Design the pinion that turns the truck's drive wheel about its steering axis.

- Ring gear: 100 straight teeth, module 4, 20° pressure angle, 25.4 mm wide. Its teeth are cut 0.3 mm thin.
- Centre distance: 240 mm.
- Motor shaft: hangs down, 25 mm in diameter, with an 8 mm key 20 mm long. The seat is 23 mm long under a 32 mm shoulder and ends in an M8 thread. The shoulder is level with the ring gear's upper face to within half a millimetre.
- Torque: 100 N·m at most, in both directions, with many small reversals.
- Lubrication: grease, no oil bath.

An encoder reads the ring gear separately, so play here does not spoil the angle. Quantity: 150 a year.

A centre distance of 240 mm with 100 teeth of module 4 leaves 20 teeth. At a pitch radius of 40 mm, 100 N·m makes a tooth force of 2.5 kN.

I make the pinion 24 mm wide. It stays within the ring gear's face, and stands 1 mm past the shaft's end, so a washer and screw clamp it against the shoulder. Root bending is 2,500 / (24 × 4 × 0.32) = 81 MPa, which C45 carries easily. Wear under grease is the harder duty, so the hobbed teeth are induction hardened. The bore is ground afterwards, because hardening moves it.

The keyway is broached 3.3 mm deep. The key's side sees about 130 MPa at full torque, and 19 mm of metal remains between keyway and tooth root. The teeth are 0.3 mm thin, like the ring's, so that runout cannot jam the mesh.

CAD program (FreeCAD, mm):

```python
"""Steering pinion."""

import math
import FreeCAD as App
import Part
from FreeCAD import Vector

Z = Vector(0, 0, 1)
SIDES = (1, -1)

STEER_MODULE = 4
STEER_TEETH = 20
STEER_PLAY = 0.3
STEER_PINION_BORE = 25


def gear_outline(module, teeth, backlash):
    """The transverse section of an involute gear of 20 degrees, with a tooth on +x."""
    pitch_r, pressure = module * teeth / 2, math.radians(20)
    base, root, tip = pitch_r * math.cos(pressure), pitch_r - 1.25 * module, pitch_r + module
    involute = lambda a: math.tan(a) - a
    half = lambda r: math.pi / teeth / 2 - backlash / pitch_r / 2 + involute(pressure) - involute(math.acos(min(base / r, 1)))
    spot = lambda r, a: Vector(r * math.cos(a), r * math.sin(a), 0)
    start = max(base, root)
    foot = half(start) + 0.38 * module / root * (start > root)  # a pinion's root is rounded by the hob
    radii, edges = [start + (tip - start) * k / 4 for k in range(5)], []
    for k in range(teeth):
        mid, step = 2 * math.pi * k / teeth, 2 * math.pi / teeth
        for s in SIDES:
            flank = Part.BSplineCurve()
            flank.interpolate([spot(r, mid + s * half(r)) for r in radii])
            edges.append(flank.toShape())
            if start > root:
                hollow = spot(root + 0.18 * module, mid + s * (half(start) + 0.1 * module / root))
                edges.append(Part.Arc(spot(root, mid + s * foot), hollow, spot(start, mid + s * half(start))).toShape())
        edges.append(Part.Arc(spot(tip, mid - half(tip)), spot(tip, mid), spot(tip, mid + half(tip))).toShape())
        edges.append(Part.Arc(spot(root, mid + foot), spot(root, mid + step / 2), spot(root, mid + step - foot)).toShape())
    return Part.Face(Part.Wire(Part.sortEdges(edges)[0]))


KEYS = {15: (5, 2.3), 19: (6, 2.8), 25: (8, 3.3), 28: (8, 3.3), 45: (14, 3.8)}  # DIN 6885: shaft, key width, depth in the hub


def chamfered_bore(d, length):
    """A bore along Z from the origin, widened by 0.5 at both ends."""
    r = d / 2
    section = [(0, 0), (r + 0.5, 0), (r, 0.5), (r, length - 0.5), (r + 0.5, length), (0, length), (0, 0)]
    half = Part.Face(Part.makePolygon([Vector(x, 0, z) for x, z in section]))
    return half.revolve(Vector(0, 0, 0), Z, 360)


def keyway(d, length):
    """The slot for one key, on the +x side of the bore."""
    width, deep = KEYS[d]
    return Part.makeBox(d / 2 + deep, width, length, Vector(0, -width / 2, 0))


STEER_W = 24

pinion = gear_outline(STEER_MODULE, STEER_TEETH, backlash=STEER_PLAY).extrude(Z * STEER_W)
pinion = pinion.cut(chamfered_bore(STEER_PINION_BORE, STEER_W))
pinion = pinion.cut(keyway(STEER_PINION_BORE, STEER_W))

result = pinion
Part.show(result)
```
